- Holds the mudguard over a mower's rear wheel; one is needed on each side, 6,000 a year.
- Datum: the wheel's axle; angles run rearward from upright.
- Inner neighbour: the wheel gear's flange, 72 mm across, with a nose of 34 mm standing through it. Four 4.2 mm screws at radius 30, at 45° to upright, already hold the gear and can pass through this part.
- Outer neighbour: the turning wheel, whose nearest face, the tyre's, runs 15.4 mm outboard of the flange's face.
- Mudguard: two lugs, at 5° and 62°, each with two M3 screws at radius 168, 10 mm apart, entering from the inboard side. The lugs' outboard faces lie flush with the flange's face. The mudguard's rib passes over at radius 175.8.
- Load: the mudguard, about 0.1 kg, shaken by rough ground and brushed by shrubs.
- Wet grass, mud and fertiliser.

Everything this part touches lies in one plane, so it can be a flat plate. I laser-cut it from 3 mm stainless 304, which needs no coating in wet grass and leaves 12.4 mm to the tyre.

A ring with a 34.5 mm bore slips over the gear's nose, and four 4.8 mm holes share the gear's own screws. Two arms, 19 mm wide, run out at 5° and 62° and stop at radius 173, which leaves at least 2.6 mm under the mudguard's rib. Generous radii join arms and ring, where shaking bends them most.

The M3 threads are tapped straight into the plate: 3 mm gives six turns, enough for a light guard, and saves loose nuts in a narrow gap. Since the threads go right through, the same plate serves left and right.

The part in CadQuery (millimetres):

```python
"""Fender stay."""

import math
import cadquery as cq


def polar(r, angle, centre=(0, 0)):
    return centre[0] + r * math.cos(math.radians(angle)), centre[1] + r * math.sin(math.radians(angle))


def circle_of(r, count, start=0, centre=(0, 0)):
    return [polar(r, start + k * 360 / count, centre) for k in range(count)]


FULL = 999  # a corner as round as its sides allow
CLEAR = {2.2: 2.7, 2.9: 3.4, 3.5: 4, 4.2: 4.8, 3: 3.4, 4: 4.5, 5: 5.5, 6: 6.6}
MOTOR_SCREWS = circle_of(30, 4, 45)
FENDER_STAYS = (5, 62)
STAY_SCREW_R = 168
STAY_T = 3
STAY_HALF, STAY_END = 9.5, 173


def outline(corners):
    """The closed wire through corners (x, y, radius)."""
    points, turns = [cq.Vector(x, y) for x, y, _ in corners], []
    for k, here in enumerate(points):
        come, go = here - points[k - 1], points[(k + 1) % len(points)] - here
        a, b = come.normalized(), go.normalized()
        bend = math.atan2(a.cross(b).Length, a.dot(b))
        tangent = math.tan(bend / 2)
        r = max(min(corners[k][2], 0.48 * min(come.Length, go.Length) / tangent), 0.5)
        middle = here + (b - a).normalized() * (r * (1 / math.cos(bend / 2) - 1))
        turns.append([(p.x, p.y) for p in (here - a * (r * tangent), middle, here + b * (r * tangent))])
    wire = cq.Workplane("XY").moveTo(*turns[-1][-1])
    for start, middle, end in turns:
        wire = wire.lineTo(*start).threePointArc(middle, end)
    return wire.close()


def flat_piece(corners, holes, thickness):
    """Sheet within corners, with holes (diameter, x, y)."""
    sheet = outline(corners)
    for d, x, y in holes:
        sheet = sheet.moveTo(x, y).circle(d / 2)
    return sheet.extrude(thickness)


def along_stay(u, v, angle):
    """(x, y) of a point u across and v along the stay at angle."""
    c, s = math.cos(math.radians(angle)), math.sin(math.radians(angle))
    return u * c + v * s, v * c - u * s


def stay_screws():
    """(x, y) about the axle, x rearward and y up."""
    return [along_stay(u, STAY_SCREW_R, angle) for angle in FENDER_STAYS for u in (-5, 5)]


def fender_stay_flat():
    """Two arms on a ring; (x, y) about the axle, x rearward and y up."""
    def arm(angle):
        return [(*along_stay(u, v, angle), r) for u, v, r in ((-STAY_HALF, 42, 10), (-STAY_HALF, STAY_END, 2), (STAY_HALF, STAY_END, 2), (STAY_HALF, 42, 10))]

    plan = arm(FENDER_STAYS[0]) + arm(FENDER_STAYS[1]) + [(*polar(42, a), FULL) for a in (-10, -55, -100, -145, 170, 130)]
    return plan, [(34.5, 0, 0)] + [(CLEAR[4.2], *s) for s in MOTOR_SCREWS]


plan, holes = fender_stay_flat()

result = flat_piece(plan, holes + [(3, *s) for s in stay_screws()], STAY_T)  # M3
```
